A rubber lip seal closes each side of our ball bearing, and it needs a backbone that locks it into the outer ring for good.

Measure from the seal's seat, outward positive. The outer ring has a shoulder at 0 with a 44 mm bore. Above it lies a groove 47.6 mm across and 1.1 mm high, then a mouth of 46.6 mm through which everything must pass. The rubber is moulded on and needs a flexible web between your part and the 34.6 mm inner ring. A turning disc has its rim at 44.8 to 45.6 mm across and comes down to 1.0 mm.

A grease gun can put 2 bar behind the seal, which is about 150 N over the ring between 34.6 and 46.6 mm. We fit two per bearing, 200,000 a year.

The part has to pass a 46.6 mm mouth and then fill a 47.6 mm groove, so it must be soft enough to reshape in place. That means DC01 strip, 0.4 mm thick, blanked, drawn to a shallow cup and pierced. A thin coat of bonding agent lets the rubber bond.

It goes in with its rim upright, 46.4 mm across. A punch then flares the rim to 34° from the flat, and its edge reaches the full 47.6 mm. That catches 0.5 mm behind the mouth all round; its hold against 150 N is to be tested.

The flat runs from a 40.8 mm bore to 44.8 mm and rests on the ring's shoulder. The bore stops 3.1 mm short of the inner ring, which leaves the rubber a free web. Because the flared rim rises slowly, it still clears the turning disc by about 0.3 mm.

The model, in CadQuery:

```python
"""Seal stiffener. The seal's steel plate, seat on z = 0. It goes in with its rim upright, and a punch flares that into the outer ring's groove."""

from math import cos, radians, sin
import cadquery as cq

STIFFENER_FLAT_D, STIFFENER_ID, STIFFENER_T = 44.8, 40.8, 0.4
RIM_L, RIM_FLARE = 1.15, 34  # the stiffener's rim as crimped into its groove
flare = RIM_FLARE

bend = 1.5 * STIFFENER_T
rim = RIM_L - bend * radians(flare - RIM_FLARE)
r_under, r_over = bend + STIFFENER_T / 2, bend - STIFFENER_T / 2


def knee(radius, angle, along=0):
    """A point on the bend at this radius and angle, then this far along the rim."""
    a = radians(angle)
    return (
        STIFFENER_FLAT_D / 2 + radius * sin(a) + along * cos(a),
        r_under - radius * cos(a) + along * sin(a),
    )


stiffener = (
    cq.Workplane("XZ")
    .moveTo(STIFFENER_ID / 2, 0)
    .lineTo(STIFFENER_FLAT_D / 2, 0)
    .threePointArc(knee(r_under, flare / 2), knee(r_under, flare))
    .lineTo(*knee(r_under, flare, rim))
    .lineTo(*knee(r_over, flare, rim))
    .lineTo(*knee(r_over, flare))
    .threePointArc(knee(r_over, flare / 2), knee(r_over, 0))
    .lineTo(STIFFENER_ID / 2, STIFFENER_T)
    .close()
    .revolve(360, (0, 0, 0), (0, 1, 0))
)

result = stiffener
```
